- Hinge pin for a survey drone: twelve join its folding legs, links and arms, and two more hinge the battery hatch. That makes 1,400 a year.
- Leg joints: a fork 24 mm wide over its ears, each 3.9 mm thick, with a 16 mm eye between them. All holes are reamed to 5 mm H7.
- Hatch: the same pin through 23.5 mm of nylon, in 5.2 mm holes.
- Worst load: 845 N across the middle eye in a hard landing.
- Motion: slow turns by hand, up to 105°.
- It must come out for repair with simple tools. The repair kit holds 0.7 mm E-clips for a 4 mm groove.
- Wet grass, mud, -20 to 50 °C.

The holes set the diameter, and bending tests it harder than shear. With 845 N spread over the middle eye, the pin sees 422 N × 6.05 mm = 2.6 N·m, which is about 210 MPa in a 4.96 mm pin. That stays under the 240 MPa or so at which 303 stainless yields. A pin 1 mm thinner would see about 420 MPa and stay bent. Shear is only 22 MPa.

Stainless 303 suits the wet and turns freely, so the pin comes complete off the lathe. The shank is 0.04 mm under its hole, to turn by hand without rattling.

An 8 mm head, 1.5 mm high, stops it at one end. The clip's groove begins 24.1 mm below the head, just outside the fork, and lies beyond the loaded length, so its 4 mm core carries no bending. A 0.5 mm chamfer at the tip finds the far ear.

The model, in CadQuery:

```python
"""Link pin."""

import cadquery as cq

LEAD_IN = 0.5
PIN_D, PIN_PLAY, PIN_HEAD, CLIP_GROOVE, CLIP_T = 5, 0.04, (8, 1.5), 4, 0.7
FORK_W = 24


def pin_profile(grip):
    r, (head, high), groove = (PIN_D - PIN_PLAY) / 2, PIN_HEAD, -grip - 0.1
    below, end = groove - CLIP_T - 0.05, groove - 2.4
    return [(0, high), (head / 2 - 0.3, high), (head / 2, high - 0.3), (head / 2, 0), (r, 0), (r, groove), (CLIP_GROOVE / 2, groove),
            (CLIP_GROOVE / 2, below), (r, below), (r, end + LEAD_IN), (r - LEAD_IN, end), (0, end)]


profile = pin_profile(FORK_W)

result = cq.Workplane("XZ").polyline(profile).close().revolve(360, (0, 0, 0), (0, 1, 0))
```
